Front and rear body shells meet in an upright seam on each side of the robot. Near the bottom, something must back both edges against a hand's 100 N and hold them in. Datum: the outer face of a slotted upright, on a slot that takes an M5 nut. The seam runs 4 mm ahead of the slot's centreline. The shells' inside lies 109.9 mm out, measured 10 mm above datum; they narrow upward. Each shell carries a catch with a 4.5 mm pin pointing at the other shell, and slides on lengthwise. The front pin sits about 98 mm out, the rear one about 96. The catches' bodies end 17 mm ahead of the centreline and 27 behind it. The same piece should serve left and right. 160 a year.

This wants a long hollow post with holes in two of its walls, at 160 a year, so I print it in PA12.

It is a tube 38 mm deep and 20 high, from 14 mm ahead of the centreline to 24 behind it, which fits between the catches. The walls are 2.5 mm thick. A 5 mm floor lies on the upright, and one M5 screw holds it, driven down the open tube.

The end reaches 109.1 mm out, 0.8 mm short of the shell at its narrowest point, and spans the seam, so that a push closes the gap and then goes straight into the upright. Behind the seam the end steps back by about 10 mm.

The pins enter slots 5 mm wide and 6.5 long, countersunk from outside to 6.9 mm about the pin's place to lead them in. A round 5 mm hole would leave a pin only 0.25 mm of way inward: it would land on the hole's edge before the 0.8 mm gap closes, and the catch would take the push instead of the end. So the slots run on 1.5 mm toward the upright, and give the pin 1.75 mm. Outward it has 0.25 mm, which holds the edges in. At the rear that hold is weak as drawn: the slot ends 98.7 mm out and the wall at 99.1, so only about 0.5 mm of PA12 lies over the pin, and the countersink breaks through it. A pull on the rear shell can tear the pin out. Before the stay is made, the end behind the seam must step back by 7 mm instead of 10: that leaves 3.4 mm over the slot, and still clears the shell by more than 4. The shape is the same above and below its middle, so turned over it fits the other side.

The model, in build123d:

```python
"""Bottom side stay.

It stands on the upright's outer face, with the origin on the slot's centreline: Z points out to the shells, Y to the robot's back, and X runs along the upright.
"""

import functools
import math
from build123d import *

WALL = 3  # thickness of the body shells
GLUE = 0.2
BODY_ROWS = [(250, -227, 204, 24, 228, 6, 60, 237), (400, -208, 201, 22, 219, 7, 60, 200), (550, -183, 197, 21, 212, 8, 60, 178), (720, -149, 193, 19, 207, 9, 60, 167),
             (880, -115, 189, 17, 201, 9, 58, 163), (1050, -71, 183, 16, 195, 7, 50, 166), (1180, -38, 181, 14, 190, 5, 43, 171), (1272, -13, 180, 14, 188, 4, 40, 173)]
FRONT_BOW, BACK_BOW, WIDEST_Y = 450, 420, 30
SHELL_LOW = 280
SHELL_TOP = 1198
SEAM_Y = 28
RECESS = 5
RECESS_ROUND = 8
PANEL_ANGLE, PANEL_DEPTH, PANEL_ENDS = 40, 186, ((405, 45), (824, 30))  # side panels; their run round to the back
CLEAR = {3: 3.4, 4: 4.5, 5: 5.5, 6: 6.6, 8: 9, 10: 11}
UPRIGHT_X = 100
UPRIGHT_Y = (22, 118)
PROFILE = 20
STAY_Z, STAY_Y, STAY_FLOOR, STAY_WALL, STAY_GAP = (325, 530, 735, 940, 1110), (-14, 24), 5, 2.5, 0.8
CATCH, CATCH_Y, CATCH_PIN, CATCH_HIGH, CATCH_TILT, CATCH_PLAY = (14, 24, 3), (8, 67), (4.5, 6, 6), 12, 5.5, 0.5  # pin: diameter, shank, taper
PIN_WAY = 1.5  # the pins' holes run on so far toward the upright, so that a pushed shell meets the stay's end first


def both_ways(points):
    """A half outline (x, y) and its mirror image, as one closed run."""
    return [*points, *((-x, y) for x, y in points[::-1] if x)]


def prism(plane, wire, near, far):
    """The flat wire, drawn in the plane, carried from near to far along the plane's normal."""
    return Solid.extrude(plane.offset(near).from_local_coords(Face(wire)), plane.z_dir * (far - near))


def outline(points, radius=0, rounded=None):
    wire = Wire.make_polygon(points)
    if not radius:
        return wire
    corners = [v for v in wire.vertices() if rounded is None or any(math.dist((v.X, v.Y), p) < 0.01 for p in rounded)]
    return Face(wire).fillet_2d(radius, corners).outer_wire()


def block(x, y, z):
    return Solid.make_box(x[1] - x[0], y[1] - y[0], z[1] - z[0], Plane((x[0], y[0], z[0])))


def shifted(points, by):
    """An open run of points moved to its left by a distance, with mitred corners."""
    p = [Vector(q) for q in points]
    left = [Vector(-(b - a).Y, (b - a).X).normalized() for a, b in zip(p, p[1:])]
    moves = [left[0], *((a + b) / (1 + a.dot(b)) for a, b in zip(left, left[1:])), left[-1]]
    return [((q + m * by).X, (q + m * by).Y) for q, m in zip(p, moves)]


def body_row(z):
    """The body's row at any height."""
    a, b = next(((a, b) for a, b in zip(BODY_ROWS, BODY_ROWS[1:]) if z <= b[0]), BODY_ROWS[-2:])
    return [u + (v - u) * (z - a[0]) / (b[0] - a[0]) for u, v in zip(a, b)]


def body_wire(row, inset):
    """Bowed front, corner facets, tapering sides, round rear corners, bowed back."""
    z, front, corner, facet, wide, taper, radius, back = row
    turn, taper = math.asin(corner / FRONT_BOW), math.radians(taper)
    p1 = Vector(corner, front + FRONT_BOW * (1 - math.cos(turn)))
    p2 = p1 + Vector(facet, 0).rotate(Axis.Z, 60)
    p3 = Vector(wide, max(WIDEST_Y, p2.Y + 8))
    along, out, middle = Vector(-math.sin(taper), math.cos(taper)), Vector(math.cos(taper), math.sin(taper)), Vector(0, back - BACK_BOW)
    start = p3 - out * radius - middle
    centre = middle + start + along * (math.sqrt(start.dot(along) ** 2 - start.length ** 2 + (BACK_BOW - radius) ** 2) - start.dot(along))
    rear = (centre - middle).normalized()
    run = [p1 - Vector(math.cos(turn), math.sin(turn)), p1, p2, p3, p3 + along]
    half = [(0, front + inset), *shifted(run, inset)[1:4], *(tuple(centre + v.normalized() * (radius - inset))[:2] for v in (out, out + rear, rear)), (0, back - inset)]
    p = [(*q, z) for q in both_ways(half)]
    arc, line = Edge.make_three_point_arc, Edge.make_line
    return Wire([arc(p[13], p[0], p[1]), *(line(p[k], p[k + 1]) for k in (1, 2, 3)), arc(*p[4:7]), arc(*p[6:9]), arc(*p[8:11]), *(line(p[k], p[k + 1]) for k in (10, 11, 12))])


@functools.cache
def body_skin(inset):
    return Solid.make_loft([body_wire(row, inset) for row in BODY_ROWS])


def panel_plane(side):
    """Looks at a rear corner from outside: X runs across the panel, Y up."""
    out = Vector(side * math.cos(math.radians(PANEL_ANGLE)), math.sin(math.radians(PANEL_ANGLE)))
    return Plane((0, 0, 0), x_dir=Vector(0, 0, 1).cross(out), z_dir=out)


def panel_zone(side, inset):
    """The slice off a rear corner in which its panel lies."""
    (low, low_slope), (top, top_slope) = PANEL_ENDS
    run = [(PANEL_DEPTH + 90, top + 90 / math.tan(math.radians(top_slope))), (PANEL_DEPTH, top), (PANEL_DEPTH, low), (PANEL_DEPTH + 90, low - 90 / math.tan(math.radians(low_slope)))]
    run = shifted(run, inset)
    out = panel_plane(side).z_dir
    return prism(Plane((0, 0, 0), x_dir=out, z_dir=out.cross(Vector(0, 0, 1))), outline(run, 45 - inset, run[1:3]), -220, 220)


@functools.cache
def rear_skin(inset):
    skin = body_skin(inset) & block((-300, 300), (SEAM_Y - 2 - inset / 3, 300), (SHELL_LOW - 10 - inset, SHELL_TOP + 10 + inset))
    for side in (1, -1):
        skin -= panel_zone(side, -inset) - body_skin(inset + RECESS)
    floor = body_skin(inset + RECESS).shell()
    edges = [e for face in skin.faces() if all(floor.distance_to(e @ 0.5) < 0.05 for e in face.edges()) for e in face.edges()]
    return skin.solid().fillet(RECESS_ROUND + inset, [e for e in edges if edges.count(e) == 1])


def seat(skin, start, way):
    """Where a ray from outside meets the skin; Z is the outward normal there."""
    point, normal = min(skin.find_intersection_points(Axis(start, way)), key=lambda hit: (hit[0] - Vector(start)).length)
    normal = normal if normal.dot(Vector(way)) < 0 else -normal
    return Location(Plane(point, x_dir=Vector(0, 0, 1).cross(normal), z_dir=normal))


def facing(point, way, x_dir=None):
    return Location(Plane(point, x_dir=x_dir, z_dir=way))


CUT = Mode.SUBTRACT
STAY_SLOTS = [facing((side * (UPRIGHT_X + PROFILE / 2), UPRIGHT_Y[0] + PROFILE / 2, z), (side, 0, 0), (0, 0, -side)) for z in STAY_Z for side in (1, -1)]
CATCH_ROOT = Pos(CATCH[0] / 2, 0, CATCH_HIGH) * Rot(0, 90 - CATCH_TILT, 0)


@functools.cache
def catch_at(rear, side, z):
    """Inside a shell, beside the seam: Z points inward, X to the seam, and the pin lies at height z."""
    at = Plane(seat((rear_skin if rear else body_skin)(WALL), (side * 400, CATCH_Y[rear], z), (-side, 0, 0)))
    place = facing(at.origin - at.z_dir * GLUE / 2, -at.z_dir, at.x_dir * (-side if rear else side))
    return Pos(0, 0, z - (place * CATCH_ROOT).position.Z) * place


k = 0

(front, rear), reach = STAY_Y, body_row(STAY_Z[k] + PROFILE / 2)[4] - WALL - STAY_GAP - UPRIGHT_X - PROFILE / 2
with BuildPart() as stay:
    with BuildSketch(Plane.YZ):
        Polygon((front, 0), (rear, 0), (rear, reach - 10), (8, reach - 9), (1, reach), (front, reach - 1), align=None)
    extrude(amount=PROFILE / 2, both=True)
    with BuildSketch(Plane.XY.offset(STAY_FLOOR)), Locations((0, (front + rear) / 2)):
        RectangleRounded(PROFILE - 2 * STAY_WALL, rear - front - 2 * STAY_WALL, 3)
    extrude(amount=reach, mode=CUT)
    Hole(CLEAR[5] / 2)
    for wall, y in enumerate(STAY_Y):
        z = (STAY_SLOTS[2 * k].inverse() * catch_at(wall, 1, STAY_Z[k]) * CATCH_ROOT * Pos(0, 0, CATCH_PIN[1] - STAY_WALL)).position.Z
        with BuildSketch(Plane.XZ.offset(-y)), Locations((0, z - PIN_WAY / 2)):
            SlotCenterToCenter(PIN_WAY, CATCH_PIN[0] + CATCH_PLAY, rotation=90)
        extrude(amount=2 * STAY_WALL, both=True, mode=CUT)
        with Locations(facing((0, y, z), (0, y, 0))):  # leads the pin in
            CounterSinkHole(CATCH_PIN[0] / 2, CATCH_PIN[0] / 2 + 1.2, 2 * STAY_WALL, 90)

result = stay.part
```
